- Presses on a chrome-plated aluminium sleeve to hold a gauge reading. It must not score the plating, and must not come out when turned back.
- Datum: top of the handle, z = 0, upward.
- Sleeve: 14.94 mm diameter, its top at z = −2.03.
- The handle has a 6 mm hole from z = 0 down to the sleeve.
- A steel seat has an M4 × 0.5 thread from z = 0 to 4. The screw can be fitted from below, before the seat goes on the handle.
- A knob has a 3.2 mm bore between z = 4.5 and 6.2. An M2 × 3 screw enters from z = 6.2 to secure it.
- Finger torque of 0.05 N m, at worst 0.15 N m, which gives 350 N of thrust.
- 1,500 needed a year.

Brass C360 is softer than the chrome and runs well in a steel thread, so the screw can press on the sleeve directly, without a separate pad. It is turned from rod.

The foot is 5.5 mm across and 1 mm thick, with a flat face. It passes the 6 mm hole but not the M4 thread, so the screw goes in from below and can't be backed out. Loose, the foot stands about 0.1 mm off the sleeve, and a fraction of a turn closes it.

A 3.2 mm relief above the foot lets the thread run out. At 350 N its stress is 350 / 8.0 = 44 MPa.

The thread ends at z = 4.5 in a shoulder for the knob. Above it a knurled stub, 3.28 mm in a 3.2 mm bore, takes the torque over 1.7 mm. It is tapped M2, 3.8 mm deep, so the securing screw doesn't bottom.

The model, in OpenSCAD:

```openscad
// Lock screw. Here z runs upward from the underside of its foot, which is at z = -1.95 in the brief when loose.

$fn = 96;

across = 19;
bore_d = 15;
edge = 0.3;
sleeve_play = 0.05;  // the play is what is left after coating
anodise_um = 10;
nickel_um = 19;
chrome_um = 1;
sleeve_d = bore_d - sleeve_play - (anodise_um + 2 * (nickel_um + chrome_um)) / 1000;
seat_floor = 1.2;
boss_h = 4;
knob_screw_d = 2;
knob_h = 5.9;
knob_bore_h = 1.4;
knob_gap = 0.5;
lock_d = 4;
lock_gap = 0.1;
foot_d = 5.5;
foot_h = 1;
lock_relief_d = 3.2;
lock_relief_h = 0.9;
stub_d = 3.2;
stub_tight = 0.08;
stub_tap_l = 3.8;
foot_z = sleeve_d / 2 + lock_gap - across / 2;
knob_z = seat_floor + knob_gap;
hollow_h = boss_h - seat_floor;
stub_h = knob_h - knob_bore_h - hollow_h;
lock_shoulder_h = knob_z + hollow_h - foot_z;

// The outline of a turned piece, from pairs of place on the axis and diameter.
module half_section(points) {
    polygon([for (p = points) [p[1] / 2, p[0]]]);
}

function point_l(d, angle = 118) = d / 2 / tan(angle / 2);

top = lock_shoulder_h + stub_h;
d = stub_d + stub_tight;
drilled = knob_screw_d - 0.4;

// Its foot is the pressure pad, and is too wide to pass the seat's thread
module screw() {
    rotate_extrude()
        half_section([
            [0, 0],
            [0, foot_d],
            [foot_h, foot_d],
            [foot_h, lock_relief_d],
            [foot_h + lock_relief_h, lock_relief_d],
            [foot_h + lock_relief_h, lock_d],
            [lock_shoulder_h - edge, lock_d],
            [lock_shoulder_h, d],
            [top - edge, d],
            [top, d - edge],
            [top, knob_screw_d],
            [top - stub_tap_l, knob_screw_d],
            [top - stub_tap_l, drilled],
            [top - stub_tap_l - 1, drilled],
            [top - stub_tap_l - 1 - point_l(drilled), 0],
        ]);
}

screw();
```
